We need the first link of a robot hand's middle finger, with 38 mm between its two joints. The upper joint is the origin, its axis is x, the finger points along -z and closes toward +y.

Above, the palm has a slot 7.4 wide with its floor 8 over the axis, an end rounded to 7.5 about the axis, and a fixed 3 mm pin. Below, the next link has a tongue 7 wide and 14 across that turns freely on a 3 mm pin, 14 long and centred in the fork, at z -38. Its heel rises 7.7 over that pin, and its shoulders leave a radius of 8 free. Both joints bend 0 to 90 degrees and stop when straight.

A closing line at y +4.5, pulling up to 24 N, and a stretched elastic cord, 1.9 thick, at y -4.5 pass from the palm to the next link. The fingers stand 18 apart. Yearly need: 40.

The link is a bar of 15.5 x 15 with 6 mm corners, which leaves 2.5 to the next finger. Its upper end is a tongue 7 wide, with a 3.2 hole to turn on the palm's pin and a heel that stops it when straight. The lower end is a fork with a 7.4 slot, so the next tongue has 0.2 a side.

The fork's cheeks are 4.05 thick, and the pin lies in (14 - 7.4) / 2 = 3.3 of each. If the line turns fully round the joint, the pin sees 2 x 24 = 48 N: 48 / (2 x 3.3 x 3) = 2.4 MPa on the nylon, whose strength is about 45. The pin is a grooved one that must stay put here, so its hole is printed at 2.95 and reamed. The fork's end is rounded to 7.5, inside the next link's free radius of 8.

Two ways of 2.4 run through the solid middle at y ±4.5. A groove of 3.5 radius in the tongue keeps the elastic cord's lever steady as the joint bends. Sintered PA12 makes these inner ways without drilling. The link is painted afterwards.

The model, in FreeCAD:

```python
"""Long finger link."""

import FreeCAD as App
import Part
from FreeCAD import Vector

BOTH = (-1, 1)
X = Vector(1, 0, 0)
PRINTED_UNDER = 0.05
FINGER_W = 15.5
FINGER_T = 15
TONGUE = 7
JOINT_GAP = 0.4
CORD_R = 4.5
FINGER_PIN = 3
CORD_WAY = 2.4
LINKS = {"Long finger link": 38, "Medium finger link": 34, "Short finger link": 26}


def rod(a, b, d):
    return Part.makeCylinder(d / 2, (b - a).Length, a, b - a)


def block(xs, ys, zs):
    """A box between two values of x, y and z."""
    (x0, x1), (y0, y1), (z0, z1) = xs, ys, zs
    return Part.makeBox(x1 - x0, y1 - y0, z1 - z0, Vector(x0, y0, z0))


def both(half):
    return -half, half


def finger_body(length):
    body = block(both(FINGER_W / 2), both(FINGER_T / 2), (-length - FINGER_T, 0))
    corners = [e for e in body.Edges if e.BoundBox.ZLength > length]
    return body.makeFillet(6, corners)


def finger_root(link):
    """The tongue at a link's own joint, grooved for the cords, and the room for the fork that holds it."""
    r = FINGER_T / 2
    link = link.cut(rod(X * -FINGER_W, X * FINGER_W, 2 * r + 1))
    link = link.cut(block(both(FINGER_W), (0, FINGER_T), (-r - 0.5, r)))
    link = link.cut(block(both(FINGER_W), both(FINGER_T), (-3.5, r)))
    tongue = rod(X * (-TONGUE / 2), X * (TONGUE / 2), 2 * r - 1).multiFuse([
        block(both(TONGUE / 2), both(r - 1.2), (-r - 1, 0)),
        block(both(TONGUE / 2), (1.2 - r, -1), (0, r + 0.2)),  # this heel meets the fork's floor when the joint is straight
    ])
    link = link.fuse(tongue).removeSplitter()
    groove = block(both(1.5), both(FINGER_T / 2 + 1), both((FINGER_T + 1) / 2))
    groove = groove.cut(rod(X * -2.5, X * 2.5, 2 * (CORD_R - 1)))
    link = link.cut(groove)
    return link.cut(rod(X * -FINGER_W, X * FINGER_W, FINGER_PIN + 0.2))


def finger_fork(link, at):
    """The slot and pin hole for the next link, whose joint lies at that place."""
    slot_h = FINGER_T + 5
    slot = block(both((TONGUE + JOINT_GAP) / 2), both((FINGER_T + 4) / 2),
                 (at.z - 2 - slot_h / 2, at.z - 2 + slot_h / 2))
    reach = X * (FINGER_W / 2 + 1)
    return link.cut(slot).cut(rod(at - reach, at + reach, FINGER_PIN - PRINTED_UNDER))


def cord_ways(link, z0, z1):
    for side in BOTH:
        link = link.cut(rod(Vector(0, side * CORD_R, z1), Vector(0, side * CORD_R, z0), CORD_WAY))
    return link


def fork_end(length):
    at = Vector(0, 0, -length)
    side_view = block(both(FINGER_W), both(FINGER_T / 2 + 1), (-length, 10))
    return side_view.fuse(rod(at - X * FINGER_W, at + X * FINGER_W, FINGER_T))


def make_finger_link(length):
    """Its origin is its own joint; it points along -z and bends toward +y."""
    link = finger_body(length).common(fork_end(length)).removeSplitter()
    link = finger_root(link)
    link = finger_fork(link, Vector(0, 0, -length))
    link = cord_ways(link, -FINGER_T / 2, -length)
    return link.removeSplitter()


result = make_finger_link(LINKS["Long finger link"])
Part.show(result)
```
